When a circuit breaker trips, its handle must return to OFF by itself. A spring round the handle's spindle does this.

It sits on a fixed boss of 5.4 mm diameter, in a space 3.9 mm long between the handle's drum and the case wall. One end acts on a 1.6 mm peg that stands 1.8 mm out of the drum, 6 mm from the axis. The other acts on a 2 mm peg that stands 2.9 mm out of the case wall, 10.1 mm from the axis. Seen along the axis, the pegs are 139.5° apart at OFF. Switching ON brings them 84° closer, against the spring.

It should give about 3 N·mm at OFF, to overcome friction. At ON it may give at most 7 N·mm, so that it takes no more than 0.5 N of the finger's force at 14 mm. Life is 20,000 operations at -25 to 55 °C. Yearly need: 200,000.

Torque is wanted about an axis that already has a boss on it, so I chose a torsion spring coiled from spring steel wire, with a straight leg for each peg.

The wire is 0.4 mm and the mean diameter 6.4 mm, with 6.3 turns as fitted. The rate is 206,000 × 0.4⁴ / (64 × 6.4 × 6.3) = 2.0 N·mm per radian. Wound up by 90° at OFF, it gives 3.2 N·mm; at ON, after 174°, 6.2 N·mm. The wire then sees 32 × 6.2 / (π × 0.4³) = 990 MPa, which hard-drawn spring wire of this size stands.

Switching ON winds the coils tighter, and their inside shrinks from 6.0 to about 5.8 mm. That still clears the 5.4 mm boss.

The pitch of 0.46 mm leaves a small gap between turns, so that they don't rub. The coils take 3.3 of the 3.9 mm. Each leg runs 1.2 mm past the middle of its peg, so it can't slip off as the angle changes.

The model, in CadQuery:

```python
"""Handle spring, drawn as fitted at OFF, where it is already wound up by 90 degrees.
Coil it to its free shape: 6.06 turns, 6.66 mm mean diameter."""

from math import acos, atan2, cos, degrees, radians, sin
import cadquery as cq


def polar(radius, angle):
    return cq.Vector(radius * cos(radians(angle)), radius * sin(radians(angle)), 0)


CRANK_R = 6
CRANK_ANGLE = 131
CRANK = polar(CRANK_R, CRANK_ANGLE)
CASE_PEG = cq.Vector(10, -1.5, 0)
HANDLE_SPRING = 0.4, 3.2, -0.46, 6, (CRANK, 1.6), (CASE_PEG, 2)


def torsion_legs(wire, radius, turns, first, second):
    """Where the coils begin, how far they run and how long each leg is, so that the legs lie on their pegs."""
    leans = [degrees(acos((radius + (wire + d) / 2) / at.Length)) for at, d in (first, second)]
    start, end = (degrees(atan2(at.y, at.x)) + lean for (at, _), lean in ((first, leans[0]), (second, -leans[1])))
    return start, (end - start) % 360 + 360 * turns, [at.Length * sin(radians(lean)) + 1.2 for (at, _), lean in zip((first, second), leans)]


def torsion_spring(wire, radius, pitch, turns, first, second):
    start, angle, legs = torsion_legs(wire, radius, turns, first, second)
    coils = cq.Wire.makeHelix(abs(pitch), abs(pitch) * angle / 360, radius).Edges()[0]
    coils_start, coils_end = coils.startPoint(), coils.endPoint()
    leg_start = coils_start - polar(legs[0], 90)
    path = cq.Wire.assembleEdges(
        [
            cq.Edge.makeLine(leg_start, coils_start),
            coils,
            cq.Edge.makeLine(coils_end, coils_end + polar(legs[1], angle + 90)),
        ]
    )
    spring = (
        cq.Workplane("XZ", origin=leg_start.toTuple())
        .circle(wire / 2)
        .sweep(path, isFrenet=True, transition="transformed")
    )
    if pitch < 0:
        spring = spring.mirror("XY", (0, 0, 0))
    return spring.rotate((0, 0, 0), (0, 0, 1), start)


result = torsion_spring(*HANDLE_SPRING)
```
